When a cleaning robot parks, two fingers 96 mm apart rise from a floor plate and press its charging contacts from below, with up to 20 N each. This part carries the contacts and insulates them from the aluminium base plate, whose underside is 96 mm above the floor and has four M4 threads on a rectangle of 36 mm lengthways by 146 mm across. The contacts are 2 mm brass angles, 26 mm wide, with an inside bend radius of 2 mm. Each lies under the part, with its lower face 18 mm above the floor, and turns up its front, where two M4 screws hold it 34 and 50 mm above the floor. They carry 20 A. Dust and grit are everywhere. We build 50 robots a year.

Between the base plate and the contacts lie 76 mm, which have to be filled with an insulator. I print a hollow box in PA12: at 50 a year a mould wouldn't pay, and a solid block would waste material.

The box is 56 mm long and 130 mm wide. Its sides and back are 3 mm thick, and its floor, which takes the fingers' 20 N, is 4 mm. The front wall is 11 mm, because it holds four M4 inserts in holes 9 mm deep; 2 mm stays closed behind them.

A 3 mm flange, 162 mm wide, carries the four screws to the base plate, which also closes the open top. The fingers push the block against the plate, so these screws hold little more than its weight. The lower front and rear edges have 3 mm chamfers; the front one clears the inside radius of the bent contacts.

The part in CadQuery (millimetres):

```python
"""Charging block. Its underside is z = 0, 20 mm above the floor, and its front faces +x."""

import cadquery as cq

CHARGE_BLOCK = (56, 130, 76)
CHARGE_SCREWS = [(x, y) for x in (-18, 18) for y in (-73, 73)]
CONTACT_Y = 48
CONTACT_SCREW_Z = (14, 30)
CLEAR = {3: 3.4, 4: 4.5, 5: 5.5, 6: 6.6, 8: 9}
SIDES = (-1, 1)


length, width, high = CHARGE_BLOCK

body = (
    cq.Workplane("XY")
    .box(length, width, high, centered=(True, True, False))
    .faces("<Z")
    .edges("|Y")
    .chamfer(3)
)
flange = cq.Workplane("XY", origin=(0, 0, high - 3)).rect(length, width + 32).extrude(3)
pocket = (
    cq.Workplane("XY", origin=(-4, 0, 4))
    .rect(length - 14, width - 6)
    .extrude(high - 4)
)
screw_holes = (
    cq.Workplane("XY", origin=(0, 0, high - 3))
    .pushPoints(CHARGE_SCREWS)
    .circle(CLEAR[4] / 2)
    .extrude(3)
)
contact_holes = (
    cq.Workplane("YZ", origin=(length / 2, 0, 0))
    .pushPoints([(s * CONTACT_Y, z) for s in SIDES for z in CONTACT_SCREW_Z])
    .circle(5 / 2)
    .extrude(-9)
)

result = body.union(flange).cut(pocket).cut(screw_holes).cut(contact_holes)
```
